- Rear half of the cover round a robot's base. The front half has the same outline and meets it at the middle plane.
- Datum: the robot's vertical axis and the floor.
- Inside: base plate 466 mm across at 79 to 87 mm; deck 440 mm across at 230 to 234 mm. At 378 mm the cover meets a body 334 mm wide. Stiffening ribs are bonded inside, top and bottom.
- Below the cover hangs a separate skirt, 477 mm across, with its top at 82 mm.
- A bumper strip, 35 mm high, sticks round the foot from 73 mm up, over the skirt's top, and must stay within 500 mm across. Its lead's plug needs a 10 mm hole, 102.5 mm up and 30° from straight back, towards the robot's right.
- A dock panel, 129.6 × 69.6 mm with 7.8 mm corners, is bonded in, centred at 147 mm; a fuse door, 168.8 × 88.8 mm with 11.4 mm corners, sits at 290 mm.
- One person pushes the 55 kg robot up a 1:12 ramp by this cover: 45 N.
- No large steel mould can be paid for.
- 100 a year.

A shell this size needs a mould, and steel is ruled out. Vacuum forming in ABS needs only one simple tool. Since the bell is round about the robot's axis, that tool forms both halves, and only the trimming differs.

The lower part is a cylinder 478 mm across, which gives the bumper strip an even face to stick to and leaves 11 mm for it on each side. It ends at 83 mm, 1 mm above the skirt, so the strip sticks to it by its upper 25 mm and covers the joint with the rest. From 182 mm up the shell curves in to meet the body, and clears the deck on the way. That shoulder is where a hand pushes. The wall is 3.6 mm, and the bonded ribs keep its edges in shape.

After forming, a router cuts the two openings: 130 × 70 mm for the dock panel, with 0.2 mm all round for the glue, and 170 × 90 mm for the door, with 0.6 mm of gap all round. The plug's hole is drilled. The edge stops 0.3 mm short of the middle plane, so the halves never jam. Paint covers the outside; the bond faces stay bare.

CAD program (FreeCAD, mm):

```python
"""Bell rear."""

import math
import FreeCAD as App
import Part
from FreeCAD import Vector

SKIN = 3.6  # wall of the formed shells
SEAM = 0.3  # each half stands this far from the middle plane
BELL_R, BELL_FOOT, BELL_KNEE, WAIST_Z = 239, 83, 182, 378
BELL_ROWS = [(237, 218), (228, 256), (211, 294), (192, 332), (169, WAIST_Z)]  # radius, height
BUMPER_LEAD = (30, 102.5)
BUMPER_PORT = 10
DOCK_W = 130
DOCK_H = 70
DOCK_Z = 147
DOOR_Z = 290
HATCH_W = 170
HATCH_H = 90
HATCH_CORNER = 12


def eased(rows, at):
    """The row at a place between the given ones, on curves that never overshoot them."""
    rates = [[(v - u) / (b[0] - a[0]) for u, v in zip(a, b)] for a, b in zip(rows, rows[1:])]
    slopes = [rates[0], *([2 * p * q / (p + q) if p * q > 0 else 0 for p, q in zip(a, b)] for a, b in zip(rates, rates[1:])), rates[-1]]
    k = min(max(sum(r[0] <= at for r in rows) - 1, 0), len(rows) - 2)
    h = rows[k + 1][0] - rows[k][0]
    t = min(max((at - rows[k][0]) / h, 0), 1)
    past = at - rows[k][0] - t * h
    return [(1 + 2 * t) * (1 - t) ** 2 * a + t * (1 - t) ** 2 * h * p + t * t * (3 - 2 * t) * b + t * t * (t - 1) * h * q + past * (p if past < 0 else q)
            for a, b, p, q in zip(rows[k], rows[k + 1], slopes[k], slopes[k + 1])]


def steps(a, b, count):
    return [a + (b - a) * k / (count - 1) for k in range(count)]


def bell_line(inset):
    """The bell's shoulder as points in the XZ plane, inset from its outside."""
    rows = [(BELL_KNEE - 1, BELL_R), (BELL_KNEE, BELL_R), *((z, r) for r, z in BELL_ROWS)]
    slope = lambda z: (eased(rows, z + 0.1)[1] - eased(rows, z - 0.1)[1]) / 0.2
    return [Vector(eased(rows, z)[1] - inset * math.hypot(1, slope(z)), 0, z) for z in steps(BELL_KNEE, WAIST_Z, 9)]


def shoulder(line):
    """A smooth curve through the line's points, upright at the knee."""
    curve = Part.BSplineCurve()
    curve.interpolate(Points=line, InitialTangent=Vector(0, 0, 1), FinalTangent=line[-1] - line[-2])
    return curve.toShape()


def bell_half():
    outer, inner = bell_line(0), bell_line(SKIN)
    foot = Part.makePolygon([inner[0], Vector(BELL_R - SKIN, 0, BELL_FOOT), Vector(BELL_R, 0, BELL_FOOT), outer[0]])
    waist = Part.LineSegment(outer[-1], inner[-1]).toShape()
    profile = Part.Face(Part.Wire([shoulder(outer), waist, shoulder(inner), *foot.Edges]))
    half = profile.revolve(Vector(0, 0, 0), Vector(0, 0, 1), 180)
    half = half.common(Part.makeBox(2 * BELL_R + 20, BELL_R + 10, WAIST_Z + 10, Vector(-BELL_R - 10, SEAM, 0)))

    angle = math.radians(BUMPER_LEAD[0] + 180)  # from straight ahead
    out = Vector(math.sin(angle), -math.cos(angle), 0)
    port = Part.makeCylinder(BUMPER_PORT / 2, 10, out * (BELL_R + 1) + Vector(0, 0, BUMPER_LEAD[1]), -out)
    return half.cut(port)


def panel(width, height, corner, z):
    """A block with rounded corners that runs backward from y = 60."""
    block = Part.makeBox(width, BELL_R, height, Vector(-width / 2, 60, z - height / 2))
    return block.makeFillet(corner, [e for e in block.Edges if e.BoundBox.YLength > BELL_R / 2 and e.BoundBox.XLength < 1])


def service_openings():
    return [panel(DOCK_W, DOCK_H, 8, DOCK_Z), panel(HATCH_W, HATCH_H, HATCH_CORNER, DOOR_Z)]


shell = bell_half()
for opening in service_openings():
    shell = shell.cut(opening)

result = shell
Part.show(result)
```
